- Carries both legs of a 5.2 kg walking robot and joins them to its torso.
- Datum: midway between the hips' upright axes (x = ±56, y = 0), level with the tops of their bearings' outer rings; y backward.
- Bearings: outer ring 41 mm, clamped from below by a 45 mm square housing, whose top is at z = -1.7. Its M3 screws stand ±18.5 mm from each axis both ways. A 33 mm hub turns inside, up to z = 2.
- Servos above: flanges at z = 8.5, less a shim of 0.3 to 0.7; M2.5 nuts 17.3 mm either side of each axis, y = -30 and -38. Cases start at z = 5.
- Torso posts: feet at z = 3.5, x = ±25, y = 9 and x = ±45, y = 42; M3 screws from below.
- Sensor cradle at the same level: M3 screws from above, x = ±22, y = -13.
- Looms swing past the rear corners.
- 8 N m of tilt at each hip, both ways at once.
- 6 a year.

The two hip axes must be parallel and 112 mm apart. One 6061-T6 plate, with both bearing recesses bored in the same set-up, gives that directly.

The plate is 5 mm thick. Each recess takes 1.5 mm of the ring and leaves a 3.5 mm shoulder round a 37 mm hole, which clears the 33 mm hub. The underside then lies 0.2 mm above the housing, so the screws clamp the ring and not the plate. A tilt of 8 N m over the 37 mm screw pitch loads each screw with 8,000 / 37 / 2 = 108 N; tilts both ways at once put 216 N on the worst one.

Two rails under each servo, 4.5 mm high, reach z = 8 and leave 0.5 mm for the shim. Pockets 3 mm deep in the underside save weight, and the front one sinks the servo screws' heads. The rear corners are cut off for the looms.

CAD program (build123d, mm):

```python
"""Pelvis. Its top is z = 0 here, which is z = 3.5 from the brief's datum. The yaw servos stand on the rails; their bearings sit in recesses below."""

import math
from dataclasses import dataclass, replace
from build123d import *

BOTH = (1, -1)
UP = (Align.CENTER, Align.CENTER, Align.MIN)
CLEAR = {2: 2.2, 2.5: 2.7, 3: 3.2, 4: 4.3}  # clearance hole by thread
GAP = 0.3  # round a servo's cover, and on its pilot
LEAD_IN = 0.3
FORK_PLAY = 0.1
COVER_R = 3.5


@dataclass(frozen=True)
class Servo:
    name: str
    model: str
    width: float  # over the flanges
    near: float  # from the axis to each end
    far: float
    thick: float
    span: float  # over the two flanges, along the axis
    flange: float
    body: float  # width between the flanges
    row: float  # the flanges' M2.5 nuts stand at x = +-row
    nuts: tuple
    end_row: float  # and two more across the far end
    horn: float
    proud: float
    circle: float  # eight tapped holes in horn and idler
    thread: float
    pilot: float
    port_y: tuple  # the connector block
    port_z: tuple
    colour: str
    grams: float
    stall: float  # N m, its current, and the idle speed on the pack's voltage
    amps: float
    rpm: float

    @property
    def face(self):
        return self.thick / 2 + self.proud

    @property
    def fork(self):
        """From the middle to an ear's inner face."""
        return (self.span + FORK_PLAY) / 2

    @property
    def body_far(self):
        return self.far - (self.width - self.body) / 2

    @property
    def end_y(self):
        return self.far - (self.width / 2 - self.row)

    @property
    def flange_holes(self):
        return [(s * self.row, y) for s in BOTH for y in self.nuts] + [(s * self.end_row, self.end_y) for s in BOTH]

    @property
    def horn_holes(self):
        return [(self.circle / 2 * math.cos(a), self.circle / 2 * math.sin(a)) for a in (math.radians(22.5 + 45 * k) for k in range(8))]


LARGE = Servo("Large servo", "MX-106 size, 40.2 x 65.1 x 46, 225:1, 8 N m and 4.8 A at 11.1 V", width=40.2, near=13, far=52.1, thick=46, span=36, flange=3.5, body=29,
              row=17.3, nuts=(-2, 6, 14, 22, 30, 38), end_row=11, horn=28, proud=3, circle=22, thread=2.5, pilot=10,
              port_y=(20, 36), port_z=(-14, 2), colour="#c8403c", grams=153, stall=8, amps=4.8, rpm=41)
MEDIUM = replace(LARGE, name="Medium servo", model="MX-64 size, 40.2 x 61.1 x 41, 200:1, 5.5 N m and 3.9 A at 11.1 V", far=48.1, thick=41, span=34,
                 port_z=(-13, 1), colour="#d8cc48", grams=126, stall=5.5, amps=3.9, rpm=58)
LEG_X = 56
PELVIS_TOP, PELVIS_T = 383, 5
PELVIS_OUTLINE = [(73.5, -46), (78.5, -41), (78.5, 23), (52, 48)]
PELVIS_POCKETS, PELVIS_POCKET_DEPTH = [(0, -34.25, 152.5, 15.5), (0, 30, 62, 28)], 3  # in the underside
RAIL_Y, RAIL_W, RAIL_H = (-41, -12), 7, 4.5  # each yaw servo's flanges stand on two rails
RAIL_X = (MEDIUM.body + RAIL_W) / 2 + GAP
SHIM_T = 0.5
YAW_Z = PELVIS_TOP + RAIL_H + SHIM_T + MEDIUM.span / 2
YAW_BEARING, YAW_SHOULDERS = (30, 41, 5), (33, 37)  # RAU 3005 crossed roller bearing, and the shoulders on its inner and outer ring
HUB_FLANGE = 2
HUB_H = YAW_BEARING[2] + HUB_FLANGE
YAW_BEARING_Z = YAW_Z - MEDIUM.face - HUB_H
YAW_RECESS = YAW_BEARING_Z + YAW_BEARING[2] - (PELVIS_TOP - PELVIS_T)
HOUSING_SCREWS = [(s * 18.5, k * 18.5) for s in BOTH for k in BOTH]
YAW_SCREWS = [(s * LEG_X + k * MEDIUM.row, -y) for s in BOTH for k in BOTH for y in (30, 38)]
POSTS = [(s * x, y) for s in BOTH for x, y in ((25, 9), (45, 42))]
IMU_Y = -13
IMU_SCREW_X = 22


def mirrored(half):
    """A closed outline from its right half."""
    return half + [(-x, y) for x, y in reversed(half)]


def middle(span):
    return (span[0] + span[1]) / 2


def length(span):
    return span[1] - span[0]


def round_edges(edges, d):
    return [edge for edge in edges.filter_by(GeomType.CIRCLE) if abs(edge.radius - d / 2) < 0.01]


def windows(spots, radius):
    """Round-cornered openings, each (x, y, width, height)."""
    with BuildSketch() as openings:
        for x, y, wide, high in spots:
            with Locations((x, y)):
                RectangleRounded(wide, high, radius)
    return openings.sketch


hips, pockets = [(s * LEG_X, 0) for s in BOTH], windows(PELVIS_POCKETS, COVER_R)
with BuildPart() as pelvis:
    with BuildSketch():
        Polygon(*mirrored(PELVIS_OUTLINE), align=None)
    extrude(amount=-PELVIS_T)
    with BuildSketch():
        with Locations(*[(x, middle(RAIL_Y)) for x, _ in hips]):
            with GridLocations(2 * RAIL_X, 0, 2, 1):
                RectangleRounded(RAIL_W, length(RAIL_Y), 1)
    extrude(amount=RAIL_H)
    with BuildSketch(Plane.XY.offset(-PELVIS_T)):
        add(pockets)
    extrude(amount=PELVIS_POCKET_DEPTH, mode=Mode.SUBTRACT)
    with Locations(*[(x, y, -PELVIS_T) for x, y in hips]):
        Cylinder(YAW_BEARING[1] / 2, YAW_RECESS, align=UP, mode=Mode.SUBTRACT)
    chamfer(round_edges(pelvis.edges().group_by(Axis.Z)[0], YAW_BEARING[1]), LEAD_IN)
    tapped = [(x + a, b) for x, _ in hips for a, b in HOUSING_SCREWS] + [(s * IMU_SCREW_X, IMU_Y) for s in BOTH]
    for places, d in ((hips, YAW_SHOULDERS[1]), (YAW_SCREWS, CLEAR[2.5]), (POSTS, CLEAR[3]), (tapped, 3)):
        with Locations(*places):
            Hole(d / 2)

result = pelvis.part
```
